This is the left wall of a bench robot's base; it joins frame, floor and bridge. 300 a year, indoors, with flux smoke.

Datum: x inward from the outer face, y back from the front end, z up from the bench.
- Length 618.5 mm, between front panel and rear panel. Top no higher than z 144.
- Two cross members meet it at x 32, y 30 and 485: M6 at z 84 and 112, a 4 mm dowel 9 mm behind at z 91.
- Outside, a column: M6 at y 489 and 552, z 29 and 129; 5 mm dowels at y 471, z 42 and 113.
- Front cap: M4 at y 6, z 42 and 113. Rear panel: M4 at x 16, z 60 and 98.
- 3 mm deck, flush at z 144: M3 at x 39, y 55 and 525.
- Floor pan under z 17: M4 at x 47.5, y 140, 310 and 480. Feet: M6 at x 47.5, y 40 and 580, up to 300 N each.
- Accessories bolt anywhere along the top, at x 20.
- 24 mm cable way at y 521.5, z 79.
- An earth lug on bare metal: M4 at x 47.5, y 420.

Deck, floor pan and accessories all run along this wall, so I extrude it in 6063-T6 and leave only holes to the mill. The section is a hollow box 32 mm wide, from z 4 to 144, with a 3 mm outer and a 3.5 mm inner wall.

- Two T-slots outside take the column's nuts, and a third on top lets accessories slide.
- Two ribs carry M4 screw ports for the rear panel.
- Pads thicken the outer wall to 5 mm at z 42 and 113, for the cap's threads and the column's dowels.
- The deck lies on a ledge 12 mm wide and 5 mm thick.
- Pan and feet screw into a ledge 30 mm wide and 6 mm thick. A foot's 300 N acts 15.5 mm from the box. Over 30 mm of ledge that is 4,650 N mm / 180 mm³ = 26 MPa.

The cross members' bolts bear on the inner wall, and 11 mm holes in the outer wall let the key in. Anodising is masked where earth lugs and screws need bare metal.

CAD program (build123d, mm):

```python
"""Left base side."""

import math
from functools import cache
from build123d import *

DEPTH = 680
BASE_HALF = 327.5
DECK = 144
DECK_T = 3
FASCIA_D = 60
CAP_T = 6
CAP_SCREW_Y, CAP_SCREW_Z = 66, (42, 113)
REAR_T = 1.5
SIDE_W, SIDE_LOW, SIDE_WALL, SIDE_INNER_WALL = 32, 4, 3, 3.5
SIDE_L = DEPTH - FASCIA_D - REAR_T
SIDE_SLOT_Z, TOP_SLOT_IN = (29, 129), 20
SLOT_MOUTH, SLOT_W, SLOT_DEPTH = 6.4, 11.2, 8.5  # T-slots for M6 nuts
SIDE_RIB_Z, SIDE_PAD_T, DECK_LEDGE, FLOOR_LEDGE, FLOOR_LEDGE_T = (60, 98), 5, 12, 30, 6
INNER_HALF = BASE_HALF - SIDE_W
CROSS_Y = (90, 545)
CROSS_H = 70
CROSS_PORT = 14
CROSS_DOWEL = (9, -7)
COLUMN_DOWEL_Y = 531
TIGHT = 0.02
SLIP = 0.03
PAN_TOP = 17
PAN_T = 1.5
PAN_SEAT = 280
FOOT_Y, FOOT_SEAT, PAN_SCREW_Y, DECK_SCREW_Y = (100, 640), 11, (200, 370, 540), (115, 585)
SIDE_EARTH_Y = 480
BED_EARTH_AT = (-140, -45)
LUG_T = 0.8
Y_SPACING = 144
Y_HALF = 61
Y_LENGTH = 574
Y_END_T = 3
BED_Z = 133
Y_MIDDLE = FASCIA_D + Y_END_T + Y_LENGTH / 2
COLUMN_PORT_Y = (566, 597)
DUCT_Y, DUCT_Z, DUCT_D = sum(COLUMN_PORT_Y) / 2, 79, 24  # the way of the cables up the columns
UP, DOWN, LEFT, RIGHT, FRONT, BACK = (0, 0, 1), (0, 0, -1), (-1, 0, 0), (1, 0, 0), (0, -1, 0), (0, 1, 0)
BOTH = (-1, 1)


def facing(point, way, x_dir=None):
    """A place whose z points the given way."""
    return Plane(origin=point, x_dir=x_dir or (BACK if way in (LEFT, RIGHT) else RIGHT), z_dir=way).location


WORLD = Location()
SIDES = [Pos(s * BASE_HALF, FASCIA_D, 0) for s in BOTH]
CAPS = [Pos(s * BASE_HALF, 0, 0) for s in BOTH]
CROSSES = [Pos(0, y, BED_Z - CROSS_H / 2) for y in CROSS_Y]
Y_AXES = [facing((s * Y_SPACING, Y_MIDDLE, BED_Z), UP, FRONT) for s in BOTH]
SIDE_EARTHS = [Pos(s * PAN_SEAT, SIDE_EARTH_Y, PAN_TOP + FLOOR_LEDGE_T) * Rot(0, 0, 180) for s in BOTH]
BED_EARTHS = [axis * facing((*BED_EARTH_AT, 0), DOWN) * Rot(0, 0, -90) for axis in Y_AXES]
CROSS_DOWELS = [facing((s * INNER_HALF, y + CROSS_DOWEL[0], BED_Z - CROSS_H / 2 + CROSS_DOWEL[1]), way) for y in CROSS_Y for s, way in zip(BOTH, (LEFT, RIGHT))]
COLUMN_DOWELS = [facing((s * BASE_HALF, COLUMN_DOWEL_Y, z), way) for s, way in zip(BOTH, (LEFT, RIGHT)) for z in CAP_SCREW_Z]
PITCH = {3: 0.5, 4: 0.7, 5: 0.8, 6: 1, 8: 1.25, 10: 1.5}
CLEARANCE = {3: 3.4, 4: 4.5, 5: 5.5, 6: 6.6}
COUNTERBORE = {3: 6.5, 4: 8, 5: 10, 6: 11}
PORT = {3: 2.5, 4: 3.3, 6: 5}  # an extruded screw port has the tap's core size
CUT = Mode.SUBTRACT


def outline(points):
    return Face(Wire.make_polygon(points))


def strip(x, y, r=0, mode=Mode.ADD):
    """A rectangle between two edges along each axis of a sketch."""
    with Locations((sum(x) / 2, sum(y) / 2)):
        size = abs(x[1] - x[0]), abs(y[1] - y[0])
        RectangleRounded(*size, r, mode=mode) if r else Rectangle(*size, mode=mode)


def about(size, middle=0):
    return middle - size / 2, middle + size / 2


def bore(points, way, d, depth, lead_in=0):
    """Holes into the face that looks the given way."""
    with Locations(*(facing(p, way) for p in points)):
        Cylinder(d / 2, depth, align=(Align.CENTER, Align.CENTER, Align.MAX), mode=CUT)
        if lead_in:
            Cone(d / 2, d / 2 + lead_in, lead_in, align=(Align.CENTER, Align.CENTER, Align.MAX), mode=CUT)


def turned(profile, mode=Mode.ADD):
    revolve(Plane.XZ * outline(profile), Axis.Z, mode=mode)


def spun(profile):
    with BuildPart() as piece:
        turned(profile)
    return piece.part


def corner(shape, *points):
    """The vertices of a sketch that lie at these points."""
    return [v for v in shape.vertices() if any(math.dist((v.X, v.Y), p) < 0.01 for p in points)]


def ports(points, m, opening):
    """Screw ports in an extrusion's section, each open toward the given angle."""
    with Locations(*points):
        Circle(PORT[m] / 2 + 2.2)
        Circle(PORT[m] / 2, mode=CUT)
    with Locations(*(Location((*p, 0), opening) for p in points)):
        Rectangle(PORT[m] / 2 + 2.5, PORT[m] / 2, align=(Align.MIN, Align.CENTER), mode=CUT)


@cache
def tapping(m, depth, blind):
    """The room that a tap leaves, plain at the major diameter; a blind hole ends in its core drill's point."""
    core, floor = round(m - PITCH[m], 1) / 2, depth + 2 * PITCH[m]
    with BuildPart() as room:
        turned([(0, 0), (m / 2, 0), (m / 2, -depth), *([(core, -depth), (core, -floor), (0, -floor - 0.6 * core)] if blind else [(0, -depth)])])
    return room.part


def dowel_seats(dowels, home, d, depth, blind=False):
    """Reamed holes that grip these dowels; a blind one ends in its drill's point."""
    r = (d - TIGHT) / 2
    room = spun([(0, 0), (r + 0.3, 0), (r, -0.3), (r, -depth), (0, -depth - 0.6 * r * blind)])
    with Locations(*(home.inverse() * place for place in dowels)):
        add(room, mode=CUT)


def dowel_holes(dowels, home, d, wall):
    """Reamed holes that slip over these dowels."""
    r = (d + SLIP) / 2
    room = spun([(0, 0), (r + 0.4, 0), (r, 0.4), (r, wall), (0, wall)])
    with Locations(*(home.inverse() * place for place in dowels)):
        add(room, mode=CUT)


class Screws:
    """One pattern of screws. It places them, and gives the pieces that they join their holes and threads.
    points: where the heads bear, in each of the frames; way: where the heads look."""

    KINDS = {"Cap": "ISO4762", "Button": "ISO7380", "Flat": "ISO10642", "Set": "ISO4026"}
    patterns = []

    def __init__(self, kind, m, length, way, points, frames=(WORLD,), body="frame"):
        self.kind, self.m, self.length, self.each = kind, m, length, len(points)
        self.piece, self.standard = f"{kind} screw M{m}x{length}", f"{self.KINDS[kind]} M{m}x{length}"
        self.places = [frame * facing(p, way) for frame in frames for p in points]
        self.bodies = [b for b in ([body] * len(frames) if isinstance(body, str) else body) for _ in points]
        before = sum(len(s.places) for s in self.patterns if s.piece == self.piece)
        self.names = [f"{self.piece}-{before + k + 1}" for k in range(len(self.places))]
        self.patterns.append(self)

    @classmethod
    def all(cls, *size):
        return [place for s in cls.patterns if (s.kind, s.m, s.length) == size for place in s.places]

    def within(self, part, home):
        """The screws that reach a piece, as that piece sees them."""
        box, near = part.part.bounding_box(), []
        for place in (home.inverse() * p for p in self.places):
            ends = [tuple((place * Pos(0, 0, z)).position) for z in (1, -self.length)]
            if all(min(a, b) < high and max(a, b) > low for a, b, low, high in zip(*ends, box.min, box.max)):
                near.append(place)
        return near

    def holes(self, part, home=WORLD, grip=None, sunk=0, access=None):
        """Clearance holes, with the head's countersink, or its counterbore reaching sunk above the head's seat."""
        m, clear = self.m, CLEARANCE[self.m] / 2
        with Locations(*self.within(part, home)):
            Cylinder(clear, grip or self.length, align=(Align.CENTER, Align.CENTER, Align.MAX), mode=CUT)
            if self.kind == "Flat":
                Cone(clear, 1.12 * m, 1.12 * m - clear, align=(Align.CENTER, Align.CENTER, Align.MAX), mode=CUT)
            if sunk:
                Cylinder((access or COUNTERBORE[m]) / 2, sunk, align=(Align.CENTER, Align.CENTER, Align.MIN), mode=CUT)

    def threads(self, part, home=WORLD, through=None):
        """Tapped holes: blind, or right through a wall that ends within this depth under the head."""
        room = tapping(self.m, through or self.length + math.ceil(3 * PITCH[self.m] + 0.5) / 2, not through)
        with Locations(*self.within(part, home)):
            add(room, mode=CUT)

    def points(self, home=WORLD):
        return [tuple((home.inverse() * p).position) for p in self.places]


CROSS_BOLTS = [Screws("Cap", 6, 20, way, [(s * (INNER_HALF + SIDE_INNER_WALL), 0, z) for z in about(2 * CROSS_PORT)], CROSSES) for s, way in zip(BOTH, (LEFT, RIGHT))]
CAP_SCREWS = [Screws("Flat", 4, 10, way, [(s * CAP_T, CAP_SCREW_Y, z) for z in CAP_SCREW_Z], [cap]) for s, way, cap in zip(BOTH, (LEFT, RIGHT), CAPS)]
REAR_SCREWS = Screws("Button", 4, 12, BACK, [(s * (BASE_HALF - SIDE_W / 2), DEPTH, z) for s in BOTH for z in SIDE_RIB_Z])
PAN_SCREWS = Screws("Button", 4, 8, DOWN, [(s * PAN_SEAT, y, PAN_TOP - PAN_T) for s in BOTH for y in PAN_SCREW_Y])
FOOT_SCREWS = Screws("Cap", 6, 12, DOWN, [(s * PAN_SEAT, y, FOOT_SEAT) for s in BOTH for y in FOOT_Y])
DECK_SCREWS = Screws("Flat", 3, 8, UP, [(s * x, y, DECK) for s in BOTH for x in (Y_SPACING - Y_HALF - 7, Y_SPACING + Y_HALF + 7, INNER_HALF - 7) for y in DECK_SCREW_Y])
EARTH_SCREWS = Screws("Button", 4, 6, UP, [(0, 0, LUG_T)], SIDE_EARTHS + BED_EARTHS)


def t_slot(place):
    with Locations(place):
        strip((0, SIDE_WALL), about(SLOT_MOUTH), mode=CUT)
        strip((SIDE_WALL, SLOT_DEPTH), about(SLOT_W), mode=CUT)


@cache
def side_section():
    """The right side's extrusion, x out from its outer face and y up."""
    inner, back = SIDE_INNER_WALL - SIDE_W, SLOT_DEPTH + 2.5
    with BuildSketch() as section:
        strip((-SIDE_W, 0), (SIDE_LOW, DECK))
        fillet(corner(section, (0, DECK), (0, SIDE_LOW)), 2.5)
        strip((inner, -SIDE_WALL), (SIDE_LOW + SIDE_WALL, DECK - SIDE_WALL), mode=CUT)
        for z in SIDE_SLOT_Z:
            strip((-back, -SIDE_WALL), about(SLOT_W + 5, z))
            t_slot(Location((0, z, 0), 180))
        strip((inner, -back), (DECK - back, DECK - SIDE_WALL))
        t_slot(Location((-TOP_SLOT_IN, DECK, 0), -90))
        for z in SIDE_RIB_Z:
            strip((inner, -SIDE_WALL), about(2.5, z))
        ports([(-SIDE_W / 2, z) for z in SIDE_RIB_Z], 4, 90)
        for z in CAP_SCREW_Z:
            strip((-SIDE_PAD_T, -SIDE_WALL), about(10, z))
        strip((-SIDE_W - DECK_LEDGE, -SIDE_W), (DECK - DECK_T - 5, DECK - DECK_T))
        strip((-SIDE_W - FLOOR_LEDGE, -SIDE_W), (PAN_TOP, PAN_TOP + FLOOR_LEDGE_T))
    return section.sketch


@cache
def make_base_side_right():
    home = SIDES[1]
    with BuildPart() as side:
        extrude(Plane.XZ * side_section(), SIDE_L, dir=BACK)
        CROSS_BOLTS[1].holes(side, home, SIDE_INNER_WALL, sunk=SIDE_W)
        bore([(0, DUCT_Y - FASCIA_D, DUCT_Z)], RIGHT, DUCT_D, SIDE_W)
        dowel_holes(CROSS_DOWELS[1::2], home, 4, SIDE_INNER_WALL)
        dowel_seats(COLUMN_DOWELS[2:], home, 5, SIDE_PAD_T)
        CAP_SCREWS[1].threads(side, home, through=CAP_T + SIDE_PAD_T)
        REAR_SCREWS.threads(side, home, through=14)
        for screws, depth in ((DECK_SCREWS, 9), (PAN_SCREWS, 9), (FOOT_SCREWS, 13), (EARTH_SCREWS, 9)):
            screws.threads(side, home, through=depth)
    return side.part


@cache
def make_base_side_left():
    return mirror(make_base_side_right(), Plane.YZ)


result = make_base_side_left()
```
